When a robot vacuum cleaner parks on its dock, a sprung pin presses up against this part and feeds the charger with up to 2 A at 5 V. The robot parks within 5 mm of its ideal place in any direction. The datum is the pin's ideal point on the flat belly. The belly is of ABS, 2 mm thick there and has two slots, each 4.4 mm wide and 1.2 mm long, centred 7.75 mm ahead of and behind the datum. Inside, a wire must be soldered on. The face slides over floor strips and gets damp from wet floors. Two per robot, 200,000 a year.

A parking error of 5 mm each way needs a face of at least 10 x 10 mm. Mine is 12 x 14 mm, flat, with rounded corners.

It is stamped from 0.5 mm DC01 steel, cheap and easy to bend, and nickel plated after its tabs are bent up in the press, so that it resists damp and still takes solder. At only 0.5 mm below the belly it offers little edge to a floor strip.

A tab 4 mm wide at each end is bent up in the press and goes through a slot. Inside, both tabs are folded inward over the floor. They clamp the plate without screws or glue, and one of them takes the wire. The wire is soldered on near that tab's tip while it still stands upright: ABS softens at about 100 °C, and a hot tab lying on it would sink in and lose its grip. The inner bend radius equals the sheet's thickness, which this soft steel stands without cracking. The outer face stretches by a third, so the nickel may crack at the last fold. That fold begins in the slot, which stays open by 0.35 mm beside the tab, so damp can creep up and rust the bare steel. Once the tabs are folded, a bead of neutral-cure silicone must therefore be pressed over each fold and into its slot from inside.

The part in CadQuery (millimetres):

```python
"""Dock contact, as fitted. Y is ahead and Z up; the origin is on the ground, 9 below the brief's datum. FLOOR is the belly's upper face."""

import cadquery as cq

BELLY = 9
FLOOR = 11
CONTACT = (12, 14)
CONTACT_T = 0.5
CONTACT_TAB = 4

CONTACT_FOLD = 4

t, r, y = CONTACT_T, CONTACT_T, CONTACT[1] / 2

plate = (
    cq.Workplane("XY", origin=(0, 0, BELLY - t))
    .rect(*CONTACT)
    .extrude(t)
    .edges("|Z")
    .fillet(1.5)
)

leg = (
    cq.Workplane("YZ")
    .moveTo(y - 1, BELLY - t)
    .lineTo(y, BELLY - t)
    .tangentArcPoint((y + r + t, BELLY + r), relative=False)
    .lineTo(y + r + t, FLOOR - r)
    .tangentArcPoint((y, FLOOR + t), relative=False)
    .lineTo(y - CONTACT_FOLD + r, FLOOR + t)
    .lineTo(y - CONTACT_FOLD + r, FLOOR)
    .lineTo(y, FLOOR)
    .tangentArcPoint((y + r, FLOOR - r), relative=False)
    .lineTo(y + r, BELLY + r)
    .tangentArcPoint((y, BELLY), relative=False)
    .lineTo(y - 1, BELLY)
    .close()
    .extrude(CONTACT_TAB / 2, both=True)
)

contact = plate.union(leg).union(leg.mirror("XZ"))

result = contact
```
